- Purpose: close the lower end of a lift's square mast and pass the screw's force into it.
- Mast above: steel tube 160 x 160 x 6 mm, corner radius 10, centred on the screw's axis.
- Beside it: a 20 mm steel carriage plate whose face lies 80 mm from the axis and runs on below the mast.
- Below: a nut carrier with four 9 mm holes on a 116 mm square and 15 mm to clamp.
- Passing through the middle: a ball nut 40 mm in diameter, on a 25 mm screw.
- Loads: 7,000 N along the axis. The carriage plate is also pulled sideways with 6.6 kN, 86 mm below this part's underside.
- 200 a year. The mast and the carriage plate can be welded.

Two loads meet here: the screw's thrust and the bending of the carriage plate, 6.6 kN x 0.086 m = 570 N m. A plain square of S235, 160 mm with the mast's own 10 mm corners, gives a weld line all round the tube and a straight edge against the carriage plate. A fillet under that edge ties the plate in where it bends most.

The plate is 15 mm thick, so an M8 x 30 screw through the 15 mm carrier finds 15 mm of thread. The four M8 holes lie on the 116 mm square and go right through. They are tapped from below in a jig after welding, because weld shrinkage would move threads cut earlier.

The 80 mm window leaves 20 mm all round the ball nut. Laser cutting gives outline and window in one pass. The part is powder-coated with its mating places masked.

The part in build123d (millimetres):

```python
"""Mast ring."""

import math
from typing import NamedTuple
from build123d import *

class Sizes:
    """The named sizes of one piece or unit."""

    def __init__(self, **sizes):
        self.__dict__.update(sizes)


PITCH = {3: 0.5, 4: 0.7, 5: 0.8, 6: 1, 8: 1.25, 9: 0.5, 10: 1.5, 12: 1.75, 16: 1.5, 20: 1.5, 22: 1, 25: 1.5}
FOOT_Z = 1125
MAST = Sizes(y=963, w=160, wall=6, r=10, low=297, cap_t=15, bolts=((-50, -50), (50, -50), (-50, 50), (50, 50), (0, -50), (0, 50)), dowels=((-52, 0), (52, 0)))
NUT_PLATE = Sizes(w=140, t=15, bolts=116, window=80)  # it stays clear of the fillet between mast ring and carriage plate
TOP = Sizes(w=332, long=496, t=20, y=1080, r=14)
TOP.low = FOOT_Z - TOP.t
MAST.top = TOP.low - MAST.cap_t
DOWN = (Align.CENTER, Align.CENTER, Align.MAX)


class Holes(NamedTuple):
    """Like holes: their mouths, the way out of the metal, and how they are finished."""
    at: list
    out: Vector
    d: float
    depth: float
    kind: str = "drill"
    blind: bool = False
    sink: tuple = (0, 0)


def polar(r, degrees):
    return r * math.cos(math.radians(degrees)), r * math.sin(math.radians(degrees))


def corners_of(w, h, x=0, y=0):
    return [(x + a * w / 2, y + b * h / 2) for a, b in ((1, -1), (1, 1), (-1, 1), (-1, -1))]


def level(z):
    return Plane.XY.offset(z)


def plain(face, points, d, depth, kind="drill", blind=False, sink=(0, 0), back=False):
    """Holes that go into a face; back: they are entered from behind its plane."""
    return Holes([face.from_local_coords(p) for p in points], -face.z_dir if back else face.z_dir, d, depth, kind, blind, sink)


def tapped(face, points, m, depth, blind=True, back=False):
    return plain(face, points, m, depth, "tap", blind, back=back)


def core_of(holes):
    """Diameter and depth of the tap drill."""
    pitch = PITCH[holes.d]
    return round(holes.d - pitch + 0.001, 1), holes.depth + (2 * pitch if holes.blind else 0)


def drill(*sets):
    """Sinks the holes into the part that is being built."""
    for holes in sets:
        steps = [(holes.d, holes.depth)]
        if holes.kind == "tap" and holes.blind:
            steps.append(core_of(holes))
        if holes.sink[0]:
            steps.append(holes.sink)
        for d, depth in steps:
            with Locations(*(Plane(p, z_dir=holes.out) for p in holes.at)):
                Cylinder(d / 2, depth, align=DOWN, mode=Mode.SUBTRACT)


def hull(circles, inset=0):
    """The face that a band round the circles (x, y, r; anticlockwise) encloses."""
    circles = [(Vector(x, y), r - inset) for x, y, r in circles]
    normals = []
    for (a, ra), (b, rb) in zip(circles, circles[1:] + circles[:1]):
        normals.append(math.degrees(math.atan2((b - a).Y, (b - a).X) - math.acos((ra - rb) / (b - a).length)))
    edges = []
    for k, (centre, r) in enumerate(circles):
        start, turn = normals[k - 1], (normals[k] - normals[k - 1]) % 360
        edges.append(Edge.make_three_point_arc(*(centre + Vector(*polar(r, start + f * turn)) for f in (0, 0.5, 1))))
        after, r_after = circles[(k + 1) % len(circles)]
        edges.append(Edge.make_line(edges[-1] @ 1, after + Vector(*polar(r_after, normals[k]))))
    return Face(Wire(edges))


def rounded(w, h, r, x=0, y=0):
    """The corner circles of a rounded rectangle."""
    return [(*p, r) for p in corners_of(w - 2 * r, h - 2 * r, x, y)]


def slab(face, z0, z1, mode=Mode.ADD, on=Plane.XY):
    """Extrudes an outline between two heights of a plane."""
    extrude(face.moved(on.offset(z0).location), z1 - z0, dir=on.z_dir, mode=mode)


def plate(outline, t, cuts=(), holes=()):
    """A flat piece on z = 0, with windows and holes."""
    with BuildPart() as piece:
        slab(outline, 0, t)
        for cut in cuts:
            slab(cut, 0, t, Mode.SUBTRACT)
        drill(*holes)
    return piece.part


NUT_PLATE_SCREWS = corners_of(NUT_PLATE.bolts, NUT_PLATE.bolts)


def mast_ring_parts():
    t = MAST.cap_t
    return hull(rounded(MAST.w, MAST.w, MAST.r)), t, [], [tapped(level(0), NUT_PLATE_SCREWS, 8, t, False, back=True), plain(level(t), [(0, 0)], NUT_PLATE.window, t)]


result = plate(*mast_ring_parts())
```
